Four of these a robot, 120 a year, carry the side modules of a tracked vehicle as they slide 140 mm out and in. One end is fixed in a module's wall, in a bore of 30 mm, 30 mm deep. An M6 set screw enters this bore from above, 15 mm from the wall's inner face. Measured from that wall's inner face, the vehicle's spine, 104 mm wide, lies between 36 and 140 mm when drawn in, and between 176 and 280 mm when out. The guide runs there in dry bushes for a 30 mm shaft, behind rubber wipers. It must also stop the module at both ends of the stroke, against the spine's faces. The free end may reach 310 mm. Evenly shared, the bending moment at the bush is 330 N m; one guide may take half as much again. Mud and water reach the surface.

Bending and mud settle this one. I turn it from 42CrMo4 tube, 29.96 mm outside with a 25 mm bore. Its section modulus is 1,360 mm³, so 330 N m gives about 242 MPa, and half as much again 363, which quenched and tempered steel carries. A solid bar would weigh 1.8 kg; this weighs 0.5, and there are four.

Hard chrome gives the dry bushes and wipers a smooth surface that doesn't rust. The fixed end is 30.04 mm for a press fit over the wall's full 30 mm, against a collar of 34 mm that sets its depth. A 6.2 mm hole in that end takes the tip of a set screw, so that the guide can neither creep out nor turn.

Two cross holes take 5 mm stop pins, at 33.5 and 282.5 mm from the wall. Each pin meets a face of the spine at one end of the stroke. The free end stops at 288 mm, just past its pin.

CAD program (build123d, mm):

```python
"""Width guide, along z: the wall's inner face is at z = 88, and the free end points towards -z."""

from build123d import *

LEAD_IN = 0.5
TIGHT = -0.02
WIDTH_STROKE = 140
HOUSING_OUT = 118
EAR_IN = 88
EAR_TOP = 141
GUIDE_X, GUIDE_D, GUIDE_SEAT, GUIDE_BORE, GUIDE_TIP = (-122, 78), 30, 30, 25, -200
SPINE_HALF = 52


def half_section(*steps):
    """The half section of a round piece through points (diameter, z); a third number is a chamfer there."""
    plain, points = [Vector(s[0] / 2, 0, s[1]) for s in steps], []
    for k, step in enumerate(steps):
        near = (plain[k - 1], plain[(k + 1) % len(steps)])
        points += [plain[k] + (n - plain[k]).normalized() * step[2] for n in near] if len(step) > 2 else [plain[k]]
    return Face(Wire.make_polygon(points))


def around(diameter, z, count=4, start=0):
    return [Rot(0, 0, start + 360 * k / count) * Pos(diameter / 2, 0, z) * Rot(0, 90, 0) * Rot(0, 0, 45) for k in range(count)]


def cut_round(places, *steps):
    with Locations(*places):
        add(Solid.revolve(half_section(*steps), 360, Axis.Z), mode=Mode.SUBTRACT)


def hole(places, diameter, depth):
    cut_round(places, (0, 0), (diameter, 0), (diameter, -depth), (0, -depth))


SIDE_CAMERA_AT = (GUIDE_X[0], EAR_TOP, (EAR_IN + HOUSING_OUT) / 2)
STOP_PINS = (-WIDTH_STROKE - SPINE_HALF - 2.5, SPINE_HALF + 2.5)  # they meet the spine beside the wipers, at the widest and at the narrowest

with BuildPart() as guide:
    revolve(half_section(
        (GUIDE_BORE, GUIDE_TIP), (GUIDE_D - 0.04, GUIDE_TIP, 1), (GUIDE_D - 0.04, EAR_IN - 4), (34, EAR_IN - 4), (34, EAR_IN, LEAD_IN), (GUIDE_SEAT + 0.04, EAR_IN),
        (GUIDE_SEAT + 0.04, HOUSING_OUT, 1), (GUIDE_BORE, HOUSING_OUT)), Axis.Z)
    hole([place for z in STOP_PINS for place in around(GUIDE_D, z, 1, 90)], 5 + TIGHT, GUIDE_D)
    hole(around(GUIDE_D, SIDE_CAMERA_AT[2], 1, 90), 6.2, 6)

result = guide.part
```
